Six small servos move a desk robot's head, and this part ties their tops together; each peaks at 0.52 N·m. They stand in pairs at 90°, 210° and 330° round the vertical axis, with the front at 270°; with heights from the desk, each pair's cases reach from 47.7 to 70.7 mm out, 20 mm to each side, with tops at 88.5. Two frame towers per pair end at 88.7, 53 mm out and 24.6 aside, for 2.9 mm screws. Each case has an M2 hole in its inward face at height 86.5, 2 mm from the pair's middle, between 16 mm output discs centred 10 mm aside at height 79. The cranks turn 3 mm inboard of the cases' faces and, when raised, leave a gap 8 mm wide. A speaker's box, 40 mm across below a 45 mm flange that lies on the cap, hangs on the axis by two 2.2 mm screws 24.5 mm to left and right. Four leads, the thickest 4 mm, rise 29 mm in front of the axis, and each pair's lead runs inward; all must be tied. Yearly need: 10,000.

The cases want to twist in their seats, so the cap must hold their tops against turning. I mould it in PC-ABS as a 2 mm plate with three arms round a 40.4 mm opening for the speaker's box.

Over each pair the plate widens to 44.4 mm, and two lips hang down beside the cases with 0.1 mm of play. An apron reaches 5.2 mm down the inward faces and takes one M2 screw per servo, with a wafer head 0.6 mm high, since the cranks pass 1 mm in front of the apron. It narrows from 14 to 4.8 mm, which keeps it clear of both discs. Its holes lie across the mould's draw, so they are drilled afterwards.

Inboard, each arm is only 7 mm wide, to pass between the raised cranks. A 5 mm rib stiffens the plate between its towers. The pair's lead passes over this rib, which stands 1 mm above the walls of the channel on the arm, and is tied over a small saddle in that channel, so that head movement does not reach the plugs. At the front, leads are pressed through a 2.8 mm slit into a 12 mm eye and tied to a post.

CAD program (CadQuery, mm):

```python
"""Servo cap. Three arms that tie the tops of the neck servos to the towers and to each other."""

import math
import cadquery as cq

PLATE = 2.0  # inner mouldings
RIB = 1.3
DRAFT, PIN_DRAFT = 1.0, 0.6
BIG_CLEAR = 3.2
SMALL_PILOT = 1.7
SMALL_BOSS = 4.6
TINY_CLEAR = 2.2
TIE_POST = (5.0, 1.6, 8.0)
EYE_SLIT = 2.8  # the leads are pressed through it into the cap's eye
SERVO_W = 20.0
SERVO_H = 26.0
SERVO_END = 9.5
DISC_H = 3.0
SERVO_HOLES = [(x, y) for y in (-22.5, 7.5) for x in (-8.0, 8.0)]
POCKET_PLAY = 0.1
PAIRS = (90, 210, 330)
CRANK_Z, LOWER_U, CRANK_T = 79.0, 36.7, SERVO_W / 2
BALL_NECK = 5.5
CRANK_PLATE = 2.5
DISC_U = LOWER_U + BALL_NECK + CRANK_PLATE
POCKET_U = (DISC_U + DISC_H, DISC_U + SERVO_H)  # face and back of a servo's case
CAP_Z = CRANK_Z + SERVO_END + 0.2
TOWER_U = 53.0
TOWER_T = 24.6
APRON = (14.0, 4.8, 5.2)  # it hangs from the cap between two discs: width at the top and at the bottom, and height
CAP_EYE_R, CAP_EYE_D = 29.0, 12.0
SADDLE_U, SADDLE_H = 37.5, 3.2  # a tie round each arm of the cap presses the pair's lead on a saddle, inboard of the cranks
BOX_FLANGE = 45.0
SPEAKER_D = 40.0
SPEAKER_EARS = 24.5


def slope(degrees):
    return math.tan(math.radians(degrees))


def tapered(x0, x1, y0, y1, z0, z1, draft=DRAFT):
    """A rib or pocket with these sides at z0 that narrows toward z1, above or below."""
    e = abs(z1 - z0) * slope(draft)
    return (
        cq.Workplane("XY", origin=((x0 + x1) / 2, (y0 + y1) / 2, z0))
        .rect(x1 - x0, y1 - y0)
        .workplane(offset=z1 - z0)
        .rect(x1 - x0 - 2 * e, y1 - y0 - 2 * e)
        .loft(ruled=True)
    )


TOWERS = [(TOWER_U, s * TOWER_T) for s in (-1, 1)]
HIGH_Z = CRANK_Z + SERVO_HOLES[-1][1]
HOLE_T = SERVO_HOLES[-1][0]
HIGH_SCREWS = [(s * (CRANK_T - HOLE_T), HIGH_Z) for s in (-1, 1)]


def tie_post(x, y, z):
    """A post for a cable tie; its face stands at x, and the leads pass in front of it."""
    width, thick, height = TIE_POST
    return tapered(x, x + thick, y - width / 2, y + width / 2, z, z + height, PIN_DRAFT)


def apron():
    top, bottom, height = APRON
    thick = PLATE + 0.04
    return (
        cq.Workplane("XY", origin=(POCKET_U[0] - PLATE / 2, 0, CAP_Z))
        .rect(thick, top)
        .workplane(offset=-height)
        .rect(thick - 2 * height * slope(PIN_DRAFT), bottom)
        .loft(ruled=True)
    )


def level(x=0, y=0, z=CAP_Z):
    return cq.Workplane("XY", origin=(x, y, z))


def arm():
    """One arm of the cap, along +x."""
    (u0, u1), top = POCKET_U, CAP_Z + PLATE
    body = (
        level((u0 + u1 - PLATE) / 2)
        .rect(u1 - u0 + PLATE + 0.2, 2 * SERVO_W + 4.4)
        .extrude(PLATE)
        .edges("|Z")
        .fillet(5)
        .union(level(u0 / 2 + 5).rect(u0, 7).extrude(PLATE))
        .union(level().pushPoints(TOWERS).circle(4.2).extrude(PLATE))
        .cut(level().pushPoints(TOWERS).circle(BIG_CLEAR / 2).extrude(PLATE))
    )
    for t in (-3.4, 2.0):  # a channel for the pair's lead
        body = body.union(tapered(BOX_FLANGE / 2 + 0.5, u1 - 8, t, t + RIB + 0.1, top, top + 4))
    body = body.union(tapered(SADDLE_U - RIB / 2, SADDLE_U + RIB / 2, -2.7, 2.7, top, top + SADDLE_H))  # the saddle across it
    body = body.union(tapered(TOWER_U - 0.8, TOWER_U + 0.8, 4 - TOWER_T, TOWER_T - 4, top, top + 5))  # stiffens the plate between the towers
    for t in (-SERVO_W - POCKET_PLAY - 1.6, SERVO_W + POCKET_PLAY):
        body = body.union(tapered(u0 + 10.5, u1 - 5.5, t, t + 1.6, CAP_Z, CAP_Z - 4, PIN_DRAFT))
    screws = (
        cq.Workplane("YZ", origin=(u0 - PLATE - 0.1, 0, 0))
        .pushPoints(HIGH_SCREWS)
        .circle(TINY_CLEAR / 2)
        .extrude(PLATE + 0.2)
    )
    return body.union(apron()).cut(screws)


top = CAP_Z + PLATE
ears = [(-SPEAKER_EARS, 0), (SPEAKER_EARS, 0)]

cap = level().circle(SPEAKER_D / 2 + 4).extrude(PLATE)
cap = cap.union(level().pushPoints(ears).circle(4.2).extrude(PLATE))
cap = cap.union(level(0, -CAP_EYE_R).circle(CAP_EYE_D / 2 + 2.5).extrude(PLATE))
one_arm = arm()
for a in PAIRS:
    cap = cap.union(one_arm.rotate((0, 0, 0), (0, 0, 1), a))

cap = (
    cap.cut(level().circle(SPEAKER_D / 2 + 0.2).extrude(PLATE))
    .cut(level(0, -CAP_EYE_R).circle(CAP_EYE_D / 2).extrude(PLATE))
    .cut(level(0, -CAP_EYE_R - CAP_EYE_D / 2).rect(EYE_SLIT, CAP_EYE_D).extrude(PLATE))
    .union(tie_post(CAP_EYE_D / 2 + 0.2, -CAP_EYE_R, top))
)

for x, y in ears:
    boss = cq.Solid.makeCone(
        SMALL_BOSS / 2, SMALL_BOSS / 2 + 5 * slope(PIN_DRAFT), 5, cq.Vector(x, y, CAP_Z - 5), cq.Vector(0, 0, 1)
    )
    cap = cap.union(cq.Workplane(obj=boss))
    cap = cap.cut(level(x, y, top - 8).circle(SMALL_PILOT / 2).extrude(8))

result = cap
```
